This screw holds an end of an electric cylinder together and also gives the customer an M8 thread in the end face. Depths are from the seat under its head.
- The seat lies 8 mm below the end face, in a corner notch with 9.75 mm of room around the screw's axis. Nothing may stand above the face.
- The hole under the seat is 10.5 mm in diameter.
- The customer's M8 bolt enters up to 16 mm below the face.
- At the front, an M8 thread in aluminium starts at 24 mm and is 24 mm deep.
- At the rear, an M8 thread in steel runs from 35.6 to 47.6 mm. There a moving belt passes 6.4 mm from the screw's axis.
- Four screws share 3,300 N, either way.
- One design for both ends: 3,200 a year.

Two threads on one axis, one male and one female, make this a turned part. I use 42CrMo4, because little metal is left around the inner thread.

The head is 16 mm across and 7.8 mm high, 0.2 mm below the face. Under it a 10 mm sleeve surrounds the female M8 and clears the belt by 1.4 mm. Its section outside the thread is 28 mm², so a quarter of the thrust, 825 N, gives 29 MPa on top of the tightening. The drill point ends at 21.5 mm from the top, before the sleeve tapers down to M8.

The key has to share the hole with the customer's bolt. The hexagon is 8.1 mm across flats, so an M8 bolt passes through it, and an 8.3 mm pilot leaves only the corners to broach.

At 53 mm overall, the screw engages 21.2 mm of aluminium at the front and 9.6 mm of steel at the rear.

The model, in FreeCAD:

```python
"""Mounting screw. z = 0 is the top of the head, the seat under the head is at z = -7.8, and the tip points to -z."""

import math
import FreeCAD as App
import Part
from FreeCAD import Vector

BOLT_D = 8
BOLT_PITCH = 1.25
BOLT_CORE = 6.8
BOLT_DEPTH = 16
EDGE = 0.5  # edge break and lead-in
M3, M4, M6 = 3, 4, 6
COARSE = {M3: (0.5, 2.5), M4: (0.7, 3.3), M6: (1, 5), BOLT_D: (BOLT_PITCH, BOLT_CORE)}
HEAD_D, HEAD_T = 16, 7.8
SLEEVE_D = 10
SLEEVE_TO = 24
MOUNT_L = 53
SOCKET_AF, SOCKET_DEPTH, SOCKET_DRILLED = 8.1, 4, 19.5  # for an 8 mm key
SOCKET_PILOT = 8.3  # the broach cuts only the socket's corners


def section(points):
    """A half section from (diameter, z) corners, to be revolved about z."""
    corners = [Vector(d / 2, 0, z) for d, z in points]
    return Part.Face(Part.makePolygon(corners + corners[:1]))


def hexagon(across_flats):
    radius = across_flats / 2 / math.cos(math.radians(30))
    corners = [Vector(radius * math.cos(math.radians(60 * i)), radius * math.sin(math.radians(60 * i)), 0) for i in range(6)]
    return Part.Face(Part.makePolygon(corners + corners[:1]))


def cone_of(drill):
    """Height of a 118 degree drill point."""
    return drill / 2 / math.tan(math.radians(59))


def tapped_hole(size, tapped, drilled):
    """A blind tapped hole, from z = 0 downward."""
    core = COARSE[size][1]
    profile = section([(0, 0), (size, 0), (size, -tapped), (core, -tapped), (core, -drilled), (0, -drilled - cone_of(core))])
    return profile.revolve(Vector(0, 0, 0), Vector(0, 0, 1), 360)


MOUNT_OUTLINE = [(HEAD_D - 2 * EDGE, 0), (HEAD_D, -EDGE), (HEAD_D, -HEAD_T), (SLEEVE_D, -HEAD_T), (SLEEVE_D, 1.5 - SLEEVE_TO), (BOLT_D, -SLEEVE_TO),
                 (BOLT_D, 1 - MOUNT_L), (BOLT_D - 2, -MOUNT_L)]
outline = MOUNT_OUTLINE

part = section([(0, 0), *outline, (0, outline[-1][1])]).revolve(Vector(0, 0, 0), Vector(0, 0, 1), 360)
part = part.cut(tapped_hole(BOLT_D, BOLT_DEPTH, SOCKET_DRILLED))
part = part.cut(Part.makeCylinder(SOCKET_PILOT / 2, SOCKET_DEPTH, Vector(0, 0, -SOCKET_DEPTH)))
part = part.cut(hexagon(SOCKET_AF).extrude(Vector(0, 0, -SOCKET_DEPTH)))

result = part.removeSplitter()
Part.show(result)
```
